Above the doors of a kitchen cabinet a strip must close the gap up to the worktop and let cooling air into the space behind. Datum: the top front edge of the frame's front rail, at mid-width.

- The rail is 25 mm square. M4 threads stand in its top at x = 0 and ±200 mm, 12.5 mm back; their heads rise 0.5 mm.
- The side walls' inner faces are at x = ±268.5 mm. Their front edges stand 12 mm forward of the rail down to 27 mm below its top, then slope back at 35 degrees from level.
- The doors end 44 mm below the rail's top.
- From x = ±216 mm outward, hinge plates lie with their tops 38.5 mm down; posts 25 mm square stand behind the rail's front plane from ±243.5 mm.
- A small deck bracket is welded on top at x = 123 mm.
- The worktop's front skirt hangs down to the level of the rail's top, with its inner face 18.5 mm forward of the rail. The deck bracket, an angle 20 mm long, reaches forward to it and takes its screw.
- Below the strip lies a shelf, its top 41.5 mm down. Its front edge is 8 mm behind the rail's front plane, and 12.5 mm behind it from x = ±148 mm outward.
- Air opening at least 18 cm², in holes at most 4 mm wide, shielded from splashes from above.
- 400 a year.

The air has to enter where a splash from above can't, so I put the slots in a face that looks forward and down. That gives a strip with two folds: a flange on the rail, an upright front, and a sloping lower leg that carries on the line of the side walls.

It is 304 sheet, 1.5 mm thick, laser-cut flat with its slots and then folded. At 536 mm wide it leaves 0.5 mm to each wall. The top flange is 41 mm deep, covers the rail and has three 4.5 mm holes for M4 screws.

The slots are 14 × 3 mm, in rows of 27 and 23. Each opens 40 mm², so together they give 20 cm².

At both ends the sloping leg is cut back from x = 212 mm outward, leaving 18 mm of it. Without these notches it would run into the hinge plates and posts. The second row is four slots shorter for the same reason.

Flush with the side walls' edges, the upright front would stand 6.5 mm behind the worktop's skirt, which leaves a slit 2.5 mm over the limit along the whole strip. So I set the front 4 mm forward of those edges, and the slit is 2.5 mm wide. A gap of the same width opens at each end, between the front and the wall's edge. The sloping leg keeps its line and is longer at the top, and the deck bracket stays as it is.

The model, in build123d:

```python
"""Fascia. Origin on the floor at mid-width, 20 mm in front of the rail; y runs back and z up. The brief's datum is at (0, 20, 665)."""

import math
from build123d import *

SHEET = 1.5
TUBE = 25
CLEAR = {3: 3.4, 4: 4.5, 5: 5.5, 6: 6.6, 8: 9}  # ISO 273 medium
RIVET_NUT_HEAD = 0.5
HALF = 270
INNER = HALF - SHEET
BODY_Z = 665
FRONT_Y = 20
BACK_Y = 748
BULKHEAD_Y = 501
POST_Y = [FRONT_Y + TUBE / 2, BULKHEAD_Y + TUBE / 2, BACK_Y - SHEET - RIVET_NUT_HEAD - TUBE / 2]
FASCIA_Y, FASCIA_Z, FASCIA_END = 8, 638, (28, 624)
FASCIA_PROUD = 4  # the front stands so far before the walls' edges, and leaves a slit of 2.5 behind the worktop's skirt
FASCIA_SLOTS, FASCIA_PITCH, FASCIA_SLOT, FASCIA_ROWS = 27, 18.5, (14, 3), [9.5, 15.5]
FASCIA_SCREW_X = [-200, 0, 200]
CUT = Mode.SUBTRACT
LEFT = (-1, 0, 0)


def at_x(x):
    """Sketch plane (y, z) that faces +x."""
    return Plane.YZ.offset(x)


def at_z(z):
    return Plane.XY.offset(z)


def outline(corners, plane=Plane.XY):
    """A face through corners (u, v) or (u, v, radius)."""
    spots, ends = [Vector(*c[:2]) for c in corners], []
    for k, (spot, corner) in enumerate(zip(spots, corners)):
        back, on = (spots[k - 1] - spot).normalized(), (spots[(k + 1) % len(spots)] - spot).normalized()
        radius, half = (*corner, 0)[2], math.radians(back.get_angle(on)) / 2
        leg = radius / math.tan(half)
        ends.append((spot + back * leg, radius and spot + (back + on).normalized() * (radius / math.sin(half) - radius), spot + on * leg))
    with BuildSketch(plane) as face:
        with BuildLine():
            for k, (first, middle, last) in enumerate(ends):
                if (first - ends[k - 1][2]).length > 1e-6:
                    Line(ends[k - 1][2], first)
                if (last - first).length > 1e-6:
                    ThreePointArc(first, middle, last)
        make_face()
    return face.sketch


def beside(corners, gap):
    """The line that runs gap to the left of an open line of corners, with concentric radii."""
    spots, moved = [Vector(*c[:2]) for c in corners], []
    ways = [(b - a).normalized() for a, b in zip(spots, spots[1:])]
    for spot, corner, a, b in zip(spots, corners, ways[:1] + ways, ways + ways[-1:]):
        place = spot + Vector(-a.Y - b.Y, a.X + b.X) * (gap / (1 + a.dot(b)))
        radius = (*corner, 0)[2]
        moved.append((place.X, place.Y, radius and radius - gap * math.copysign(1, a.cross(b).Z)))
    return moved


def folded(corners, plane, t=SHEET):
    """Section of a folded sheet. One face runs through the corners, and the metal lies to its left."""
    face = [corners[0]]
    for a, b, c in zip(corners, corners[1:], corners[2:]):
        left = (b[0] - a[0]) * (c[1] - b[1]) > (b[1] - a[1]) * (c[0] - b[0])
        face.append(b if len(b) > 2 else (*b, 2 * t if left else t))
    face.append(corners[-1])
    return outline(face + beside(face, t)[::-1], plane)


def patch(u0, v0, u1, v1, plane=Plane.XY, radius=0):
    return outline([(u0, v0, radius), (u1, v0, radius), (u1, v1, radius), (u0, v1, radius)], plane)


def circles(d, spots, plane=Plane.XY):
    with BuildSketch(plane) as rounds:
        with Locations(*spots):
            Circle(d / 2)
    return rounds.sketch


def slots(size, centre, pitch, count, plane=Plane.XY, turn=0):
    with BuildSketch(plane) as field:
        with Locations(centre), GridLocations(*pitch, *count):
            SlotOverall(*size, rotation=turn)
    return field.sketch


LUG_FRONT_Z = BODY_Z + RIVET_NUT_HEAD + SHEET

top = LUG_FRONT_Z
front = FASCIA_Y - FASCIA_PROUD
crease = FASCIA_Z + FASCIA_PROUD * (FASCIA_Z - FASCIA_END[1]) / (FASCIA_END[0] - FASCIA_Y)  # on the line of the walls' slope
slope = Plane((0, FASCIA_Y, FASCIA_Z), LEFT, (0, FASCIA_END[1] - FASCIA_Z, FASCIA_Y - FASCIA_END[0]))
with BuildPart() as fascia:
    extrude(folded([(FRONT_Y + TUBE, top), (front, top), (front, crease), FASCIA_END], at_x(0)), INNER - 0.5, both=True)
    for row in FASCIA_ROWS:
        extrude(slots(FASCIA_SLOT, (0, row), (FASCIA_PITCH, 0), (FASCIA_SLOTS - 4 * (row > 10), 1), slope), -SHEET, mode=CUT)
    for s in (-1, 1):  # room for the posts and hinge plates
        extrude(patch(s * 212, 13, s * HALF, 40, slope), -SHEET, mode=CUT)
    extrude(circles(CLEAR[4], [(x, POST_Y[0]) for x in FASCIA_SCREW_X], at_z(top)), -SHEET, mode=CUT)

result = fascia.part
```
